- Stiffens the open underside of a robot's formed head and joins the head to the tower.
- Datum: the head's bottom edge, at its centre; y rearward.
- Head shell: ABS, with a seat routed in its mouth, 370 x 336 mm, R53, 8 mm deep.
- Tower: four spacers with M5 studs, 7 mm long, at (±70, ±157.5) mm.
- Rear panel: stands on the frame, held by M3 x 16 screws from below at (±35, 158) and (±105, 158). It is 246 mm wide and goes in from below with its router, after the frame.
- Four radars, 54 x 16 mm over their ears, set at 45° across the corners. M4 x 10 screws through 2 mm ears, at (±141.2, ±153.9) and (±170.9, ±124.2).
- Load: 3.3 kg head, and 70 N at the screen, about 100 mm up.
- 100 a year.

The shell is ABS, so an ABS frame can be solvent-cemented into it and the two become one. It is cut from 8 mm sheet on a CNC router, and drilled and tapped in a jig. A laser is ruled out: ABS this thick melts and chars under it, and gives off hydrogen cyanide.

The 8 mm fills the seat's depth. It also takes threaded inserts 8 mm long for the M5 studs, and gives the radars' M4 screws 8 mm of thread. The outline is 0.1 mm smaller than the seat all round, for the cement.

A sideways push of 70 N at 100 mm makes 7 N m. Over inserts 140 mm apart, two on each side, that is 25 N each, which suits inserts melted into plastic.

The opening is 316 x 276 mm, so the 246 mm rear panel and its router pass through. The frame is 27 to 30 mm wide along its sides, and the opening's R40 corners leave more land where the radars sit, so each is supported over its full length.

The part in CadQuery (millimetres):

```python
"""Head frame."""

import math
import cadquery as cq

SIDES = (1, -1)  # the robot's left (+x) and right; its front is -y
CLEAR = {3: 3.4, 4: 4.5, 5: 5.5, 6: 6.6, 8: 9}  # clearance holes
CORNER = 55
SKIN = 1.5
TOWER_W = 374
TOWER_L = 340
ROOF_HOOP_W = 22
HEAD_SCREW_X = 70
REAR_PANEL, REAR_PANEL_Y, REAR_SCREW_X = (246, 126, 12), 164, (-105, -35, 35, 105)
FRAME_T, FRAME_OPENING, FRAME_R, INSERT_D = 8, (316, 276), 40, 6
FRAME_SEAT, CEMENT = 2, 0.1  # the shell's mouth is routed to size for the frame
RADAR_R = 34  # a presence radar looks through each corner of the shell, 120 degrees wide and down to the floor from 0.7 m out

EAR_L = 12
RADAR_L = 30


def both(*points):
    """The points and their mirror images across the middle plane."""
    return [(side * x, y) for x, y in points for side in SIDES]


def grid(w, l):
    return both((w / 2, -l / 2), (w / 2, l / 2))


def tower_corners(r):
    """On the diagonals of the tower's corners, r from their centres."""
    return grid(TOWER_W - 2 * CORNER + r * math.sqrt(2), TOWER_L - 2 * CORNER + r * math.sqrt(2))


def ears(x, y, turn):
    """Where the two screws of a radar bear."""
    reach = (RADAR_L + EAR_L) / 2
    angle = math.radians(turn)
    return [(x + side * reach * math.cos(angle), y + side * reach * math.sin(angle)) for side in SIDES]


HEAD_SCREWS = grid(2 * HEAD_SCREW_X, TOWER_L - ROOF_HOOP_W - 2 * SKIN)
REAR_SCREWS = [(x, REAR_PANEL_Y - REAR_PANEL[2] / 2) for x in REAR_SCREW_X]
RADAR_SEATS = [(x, y, turn) for (x, y), turn in zip(tower_corners(RADAR_R), (45, -45, 135, -135))]  # each antenna faces its -y
RADAR_SCREWS = [ear for seat in RADAR_SEATS for ear in ears(*seat)]


def rounded(w, l, r, inset=0):
    """A plate of the frame's thickness with round corners."""
    return (
        cq.Workplane("XY")
        .rect(w - 2 * inset, l - 2 * inset)
        .extrude(FRAME_T)
        .edges("|Z")
        .fillet(r - inset)
    )


def tower_plan(inset):
    return rounded(TOWER_W, TOWER_L, CORNER, inset)


frame = (
    tower_plan(FRAME_SEAT + CEMENT)
    .cut(rounded(*FRAME_OPENING, FRAME_R))
    .faces(">Z")
    .workplane(origin=(0, 0, FRAME_T))
    .pushPoints(HEAD_SCREWS)
    .hole(INSERT_D)
    .pushPoints(REAR_SCREWS)
    .hole(CLEAR[3])
    .pushPoints(RADAR_SCREWS)
    .hole(4)
)

result = frame
```
